- Carries the spinning bell of a drone motor in its bearings and centres the propeller.
- Datum: the motor's mounting face, z up.
- Two bearings, 12 mm bore and 6 mm wide, start at z = 0 and z = 24. Their outer rings are pressed in.
- A standard 12 x 1 circlip holds the shaft under the lower bearing.
- The bell's hub has a 13 mm bore from z = 30.9 and a counterbore 19.4 mm wide from z = 41.9 up to the propeller's seat at z = 43.5.
- The propeller has a 4 mm pilot hole and is bolted to the bell, which passes the torque.
- Below the mounting face is a 21 mm opening; leads cross about 15 mm down.
- Thrust pulls upward with 112 N. Unbalance turns with the shaft, at up to 4,300 rpm.
- Mass counts at the end of an arm; 1,200 a year.

Torque bypasses the shaft, so it has to take thrust and side load and run true. I turn it from C45, grind it and plate it.

Unbalance turns with the shaft and always loads the same spot of the inner rings. These may therefore slide, and the journal is 11.99 mm. Only a short step of 13.035 mm is pressed into the hub. It is larger than the journal, so the shaft enters from above without scraping its bearing seats.

A 19 mm head, 1.5 mm thick, takes the thrust from the bell and lies 0.1 mm below the propeller's seat, so it can't lift the propeller. At the other end the circlip sits in an 11.5 mm groove.

An 8 mm bore from below saves about 15 g. At the groove 54 mm2 remain, and 112 N give 2 MPa. The top ends in a 4 mm pilot pin, 9 mm above the seat.

The part in build123d (millimetres):

```python
"""Motor shaft."""

import functools
import math
from build123d import *

BEARING_BORE = 12
BEARING_W = 6
BEARING_SPAN = 24
JOURNAL_D = BEARING_BORE - 0.01
PRELOAD_GAP = 0.9  # the wave washer on the upper inner ring, 1.9 high when free
LID_TOP = 43.5
LID_BORE = 13
PROP_PIN_D = 4
PROP_PIN_H = 9
SHAFT_HEAD_D, SHAFT_HEAD_H, SHAFT_END = 19, 1.5, -3
HEAD_SUNK = 0.1  # the head lies under the propeller's seat
SHAFT_SEAT_D = LID_BORE + 0.035  # only this step is pressed into the lid
SHAFT_HOLLOW, SHAFT_HOLLOW_TOP = 8, 34
CLIP_GROOVE_D, CLIP_GROOVE_W = 11.5, 1.1  # DIN 471 12 x 1


def tan(angle):
    return math.tan(math.radians(angle))


def turned(profile):
    """A solid of revolution about z from (radius, z) corners."""
    with BuildPart() as solid:
        with BuildSketch(Plane.XZ):
            Polygon(*profile, align=None)
        revolve(axis=Axis.Z)
    return solid.part


LID_BOSS_Z = BEARING_SPAN + BEARING_W + PRELOAD_GAP
HEAD_TOP = LID_TOP - HEAD_SUNK
HEAD_Z = HEAD_TOP - SHAFT_HEAD_H
SHAFT_TOP, SHAFT_STEP, SHAFT_LEAD = LID_TOP + PROP_PIN_H, LID_BOSS_Z + 0.3, 1.5


@functools.cache
def make_motor_shaft():
    r, seat, pin, hollow = JOURNAL_D / 2, SHAFT_SEAT_D / 2, PROP_PIN_D / 2, SHAFT_HOLLOW / 2
    return turned([(0, SHAFT_HOLLOW_TOP + hollow / tan(59)), (hollow, SHAFT_HOLLOW_TOP), (hollow, SHAFT_END),
                   (r - 0.5, SHAFT_END), (r, SHAFT_END + 0.5), (r, -CLIP_GROOVE_W), (CLIP_GROOVE_D / 2, -CLIP_GROOVE_W), (CLIP_GROOVE_D / 2, 0), (r, 0),
                   (r, SHAFT_STEP), (seat, SHAFT_STEP + SHAFT_LEAD), (seat, HEAD_Z), (SHAFT_HEAD_D / 2, HEAD_Z), (SHAFT_HEAD_D / 2, HEAD_TOP),
                   (pin, HEAD_TOP), (pin, SHAFT_TOP - 0.5), (pin - 0.5, SHAFT_TOP), (0, SHAFT_TOP)])


result = make_motor_shaft()
```
